One block must hold two picking tools on a robot's ISO 9409-1-50-4-M6 flange: four M6 threads on a 50 mm circle at 45° to the axes, a 31.5 mm recess 6 mm deep, and a 6 mm pin hole at (0, 25). The flange face centre is the datum, z outwards.

A gripper stands square on the block at z = 24, centred at (0, −42), with M4 screws at (±16, −31). It measures 22 mm in x and 44 mm in y, its screw ears reach x ±20.5 between y −36 and −26, and the air ports in its back at (±5, −53) must stay open. A suction bracket, 28 mm wide, lies on a plane leaning 45° outwards in +x, 19.8 mm from the datum. Its M3 screws are at y ±8, 29 and 41 mm along that plane from the foot of the perpendicular. Up to 3 kg may hang at the cups, 116 mm off the axis and 84 mm out. The flange screws must stay reachable with the gripper fitted. The arm feels every gram; 300 a year.

The two tools need faces at 0° and 45° in a fixed relation, which suits one block milled from 6061 in two set-ups on a five-axis mill. At the flange it measures 52 × 62 mm. Three sides then slope out at 45° over 19 mm, and the +x slope is the bracket's seat.

With 3 kg at the cups, the bracket levers on its screws with about 3 Nm. Across their 12 mm spacing that is some 130 N each, which M3 threads 7 mm deep can hold.

A 31.45 mm spigot, 3 mm high, centres the block, and a pin pressed into a 5.98 mm hole sets its angle. That hole breaks out through the +y slope over its first 2 mm, so a 12 mm pin, 6 mm in, would be gripped all round for only 4 mm. The pin is therefore 16 mm long and goes in 10 mm: it is gripped all round for 8 mm, and 6 mm stand out for the flange. The flange screws sink into 11 mm counterbores beside the gripper, with their heads seated 11 mm above the flange. To save mass, a 35 mm bore hollows the middle from the tool side and stops 3 mm above the flange face. The +y slope has a 16 mm pocket and a spare M4 thread. The block is tumbled.

The part in CadQuery (millimetres):

```python
"""Tool adapter."""

from math import cos, radians, sin, tan
import cadquery as cq

LEAD_IN = 0.5
PRESS = 0.02
PITCH = {2.5: 0.45, 3: 0.5, 4: 0.7, 5: 0.8, 6: 1, 8: 1.25, 10: 1.5}
CLEAR = {2.5: 2.9, 3: 3.4, 4: 4.5, 5: 5.5, 6: 6.6, 8: 9, 10: 11}  # ISO 273
HEAD = {2.5: 4.5, 3: 5.5, 4: 7, 5: 8.5, 6: 10, 10: 16}  # ISO 4762


def polar(r, angle, at=(0, 0)):
    return at[0] + r * cos(radians(angle)), at[1] + r * sin(radians(angle))


def circle_of(pcd, count, first=None, at=(0, 0)):
    """Points on a bolt circle, straddling the axes unless the first angle is given."""
    return [polar(pcd / 2, (180 / count if first is None else first) + 360 * k / count, at) for k in range(count)]


FLANGE_PCD = 50
FLANGE_PIN = 6  # 16 long and pressed in 10 deep, as the +y slope cuts into the first 2 of its hole
FLANGE_BOLTS, PIN_AT = circle_of(FLANGE_PCD, 4), [(0, FLANGE_PCD / 2)]
TOOL_TOP, TOOL_SLOPE, TOOL_H = (-24, 28, -36, 26), 19, 24  # x and y of the adapter's face on the flange; height of its slopes; height
TOOL_SPIGOT, TOOL_SINK = (31.45, 3), 11
TOOL_HOLLOW, TOOL_FLOOR = 35, 3  # lightens the adapter from the tool side
TOOL_POCKET, SPARE_SEAT, SPARE_THREAD = ((8, 36), 16, 16), cq.Plane((30, TOOL_TOP[3] + 10.5, 10.5), (1, 0, 0), (0, 1, -1)), 7.2  # in the +y slope: a pocket's place, size and depth, and a screw
BRACKET_SEAT = cq.Plane((TOOL_TOP[1] / 2, 0, -TOOL_TOP[1] / 2), (0, 1, 0), (1, 0, -1))  # y along the suction stems
BRACKET_SCREWS = [(y, z) for z in (29, 41) for y in (-8, 8)]
GRIPPER_AT = (0, -42)
GRIPPER_SCREWS = [(-16, 11), (16, 11)]
ORIGIN = ((0, 0),)


def bore(d, z0, z1, at=ORIGIN):
    return cq.Workplane("XY", origin=(0, 0, z0)).pushPoints(at).circle(d / 2).extrude(z1 - z0)


def pilot_depth(d):
    return 1.5 * PITCH[d] + 0.3


def tapped(plane, d, z0, z1, at=ORIGIN):
    """Threads from z0 to z1, with the tap drill's hole and point beyond."""
    way, core = (1 if z1 > z0 else -1), d - PITCH[d]
    end = z1 + way * pilot_depth(d)
    profile = [(0, z0), (d / 2, z0), (d / 2, z1), (core / 2, z1), (core / 2, end), (0, end + way * core / 2 * tan(radians(20)))]
    hole = cq.Workplane("XZ").polyline(profile).close().revolve(360, (0, 0), (0, 1)).val()
    return cq.Workplane(plane).pushPoints(at).eachpoint(lambda loc: hole.moved(loc), True)


def around(centres, points):
    return [(x + u, y + v) for x, y in centres for u, v in points]


x0, x1, y0, y1 = TOOL_TOP
front = [(x0, 0), (x1, 0), (x1 + TOOL_SLOPE, TOOL_SLOPE), (x1 + TOOL_SLOPE, TOOL_H), (x0 - TOOL_SLOPE, TOOL_H), (x0 - TOOL_SLOPE, TOOL_SLOPE)]
side = [(y0, 0), (y1, 0), (y1 + TOOL_SLOPE, TOOL_SLOPE), (y1 + TOOL_SLOPE, TOOL_H), (y0, TOOL_H)]
body = (
    cq.Workplane("XZ").polyline(front).close().extrude(100, both=True)
    .intersect(cq.Workplane("YZ").polyline(side).close().extrude(100, both=True))
)

d, high = TOOL_SPIGOT
spigot = cq.Workplane("XY").circle(d / 2).extrude(-high).faces("<Z").edges().chamfer(LEAD_IN)

at, across, deep = TOOL_POCKET
result = (
    body.union(spigot)
    .cut(bore(CLEAR[6], 0, TOOL_H, FLANGE_BOLTS))
    .cut(bore(HEAD[6] + 1, TOOL_SINK, TOOL_H, FLANGE_BOLTS))
    .cut(bore(FLANGE_PIN - PRESS, 0, TOOL_H, PIN_AT))
    .cut(bore(TOOL_HOLLOW, TOOL_FLOOR, TOOL_H))
    .cut(tapped(cq.Plane.XY(), 4, TOOL_H, TOOL_H - 8.2, around([GRIPPER_AT], GRIPPER_SCREWS)))
    .cut(tapped(BRACKET_SEAT, 3, 0, -7, BRACKET_SCREWS))
    .cut(bore(across, 0, deep, [at]))
    .cut(tapped(SPARE_SEAT, 4, 0, -SPARE_THREAD))
)
```
